- The top of a powered leg brace's thigh. Datum: the hip axis, and the outer face.
- Hip pin: 14.03 mm seat, pressed in on the axis.
- The pelvis plate turns 22 degrees each way, 1 mm outside the outer face. Its 10 mm stop pin reaches 6 mm in past that face, 36 mm above the axis at mid-swing. At each end it must meet a plug, 13.2 mm across and 6 long, that this part holds. No finger may get in.
- Two air cylinders pivot on M8 studs with 8 mm of thread, 48 mm either side and 149.5 below; one pushes 483 N while the other pulls 415.
- A steel strip, 40 x 4 mm, carries the leg from the outer face. Its top is 58 below; four M5 screws sit 11 either side, 72 and 110 below.
- A 50 mm wide plate slides up in the same plane, to 125 below at its shortest setting. While it is being set it can run on to 122.4 below, where it is stopped.
- Torque 46.5 N m; four a year.

Nearly everything mates on one flat face, so this is a plate: 8 mm 6061-T6, which gives the M8 studs their full thread. It is drilled in the vise and cut out on a fixture plate.

The stop's track is an arc 11 mm wide with 13 mm seats at its ends that grip the plugs. It is 6.5 mm deep, so a 1.5 mm floor closes it on the inner side. The seats reach 42.5 mm from the axis; a 90 mm disc leaves 2.5 mm of rim round them.

Below the disc the plate narrows to 50 mm. When the drive pushes the joint against its stop, 46.5 N m passes the upper strip screws and gives about 17 MPa there. The strip lies in a bed 1 mm deep and 40.3 wide, whose sides help the screws against twist.

The sliding plate needs the middle, so the lower end forks. The notch is 53 mm wide and starts 121 mm below the axis, which leaves 4 mm above the plate at its shortest setting, and 1.4 mm where it is stopped. The cylinder pivots sit in the two prongs, in ears of 11 mm radius.

The part in FreeCAD (millimetres):

```python
"""Upper thigh link. The hip axis is Z, and Y points up; the outer face is at z = 8, the inner one at z = 0."""

import math
import FreeCAD as App
import Part
from FreeCAD import Vector

STOPS = {"hip": (-22, 22), "knee": (0, 62), "ankle": (-17, 27)}    # where the buffers are met
PLATE = 8
STRIP_W = 40
CHANNEL, CHANNEL_PLAY = 1, 0.3     # the strip lies this deep in the link, with this much play across its width
DISC_R = 45
EAR_R = 11
BAR_W = 50
PIN_SEAT = 14
STOP_R = 36
STOP_PIN = 10
STOP_SLOT, STOP_DEEP = 11, 6.5     # blind, and under the other plate at every angle, so that no finger gets in
BUFFER_SEAT = 13
BUFFER_D = 13.2
STOP_POCKETS = {"hip": 90, "knee": -90, "ankle": 65}   # the way from the axis to a pocket's middle
HIP_PIVOT = (48, -149.5)           # from the hip axis, one each way; the pistons are at mid-stroke with the hip at 0
UPPER_END, NOTCH_W, NOTCH_R = -121, BAR_W + 3, 8   # at the shortest setting the lower link stands between the upper link's prongs
THIGH_STRIP = (-58, -331)          # top and bottom, from the hip axis
THIGH_STRIP_SCREWS = [(y, z) for z in (-72, -110) for y in (-11, 11)]


def turned(y, z, angle):
    """The point (y, z) turned about +x."""
    c, s = math.cos(math.radians(angle)), math.sin(math.radians(angle))
    return Vector(y * c - z * s, y * s + z * c, 0)


def belt(circles):
    """The face inside a belt round circles (x, y, r), counter-clockwise; it passes inside those with a negative r."""
    def rim(circle, way):
        x, y, r = circle
        return Vector(x + r * math.sin(way), y - r * math.cos(way), 0)

    following = circles[1:] + circles[:1]
    runs = []
    for start, end in zip(circles, following):
        (x0, y0, r0), (x1, y1, r1) = start, end
        way = math.atan2(y1 - y0, x1 - x0) + math.asin(max(-1, min(1, (r0 - r1) / math.hypot(x1 - x0, y1 - y0))))
        runs.append((rim(start, way), rim(end, way), way))
    edges = []
    for circle, (a, b, way), (c, _, next_way) in zip(following, runs, runs[1:] + runs[:1]):
        if (b - a).Length > 1e-5:
            edges.append(Part.LineSegment(a, b).toShape())
        if (c - b).Length > 1e-5:
            side = math.copysign(1, circle[2])
            turn = side * ((side * (next_way - way)) % (2 * math.pi))
            edges.append(Part.Arc(b, rim(circle, way + turn / 2), c).toShape())
    return Part.Face(Part.Wire(edges))


def both_ways(half):
    """Circles down the front of a symmetric plate, and their images up its back."""
    return half + [(-x, y, r) for x, y, r in reversed(half) if x]


def holes(points, diameter):
    """What holes take from the plate."""
    return [Part.makeCylinder(diameter / 2, PLATE, Vector(x, y, 0)) for x, y in points]


def buffer_angle(joint):
    """From the pocket's middle to each buffer."""
    low, high = STOPS[joint]
    return (high - low) / 2 + 2 * math.degrees(math.asin((STOP_PIN + BUFFER_D) / 4 / STOP_R))


def stop_pocket(joint):
    """The stop pin's track, with a wider seat at each end that keeps a buffer in."""
    middle, half = STOP_POCKETS[joint], buffer_angle(joint)
    seat_r = BUFFER_SEAT / 2
    inner, outer = STOP_R - STOP_SLOT / 2, STOP_R + STOP_SLOT / 2

    def track_half(r):
        """From the pocket's middle to where the track's side at radius r meets a seat."""
        return half - math.degrees(math.acos((STOP_R**2 + r**2 - seat_r**2) / (2 * STOP_R * r)))

    outer_low, outer_high = (turned(outer, 0, middle + way * track_half(outer)) for way in (-1, 1))
    inner_low, inner_high = (turned(inner, 0, middle + way * track_half(inner)) for way in (-1, 1))
    arcs = [
        Part.Arc(outer_low, turned(outer, 0, middle), outer_high),
        Part.Arc(outer_high, turned(STOP_R, seat_r, middle + half), inner_high),
        Part.Arc(inner_high, turned(inner, 0, middle), inner_low),
        Part.Arc(inner_low, turned(STOP_R, -seat_r, middle - half), outer_low),
    ]
    return Part.Face(Part.Wire([arc.toShape() for arc in arcs]))


def pocket(face, depth, top=PLATE):
    """What a pocket takes from the top of a plate."""
    return face.translated(Vector(0, 0, top - depth)).extrude(Vector(0, 0, depth))


def channel(start, end, width=STRIP_W):
    """The bed of a strip: closed at start, open beyond end."""
    r = 5.5
    half, low, high = (width + CHANNEL_PLAY) / 2 - r, min(start, end) + r, max(start, end) - r
    return belt([(-half, low, r), (half, low, r), (half, high, r), (-half, high, r)])


def upper_link_outline():
    y, z = HIP_PIVOT
    return belt([(0, 0, DISC_R)] + both_ways([
        (-BAR_W / 2 - 40, -78, -40),
        (-y, z, EAR_R),
        (-NOTCH_W / 2 - 5, z - EAR_R + 5, 5),
        (NOTCH_R - NOTCH_W / 2, UPPER_END - NOTCH_R, -NOTCH_R),
    ]))


def upper_channel():
    return channel(THIGH_STRIP[0] + 1, UPPER_END - 8)


def hip_pivots():
    return [(way * HIP_PIVOT[0], HIP_PIVOT[1]) for way in (-1, 1)]


link = upper_link_outline().extrude(Vector(0, 0, PLATE))
link = link.cut(pocket(stop_pocket("hip"), STOP_DEEP))
link = link.cut(pocket(upper_channel(), CHANNEL))
for hole in holes([(0, 0)], PIN_SEAT) + holes(hip_pivots(), 8) + holes(THIGH_STRIP_SCREWS, 5):
    link = link.cut(hole)

result = link.removeSplitter()
Part.show(result)
```
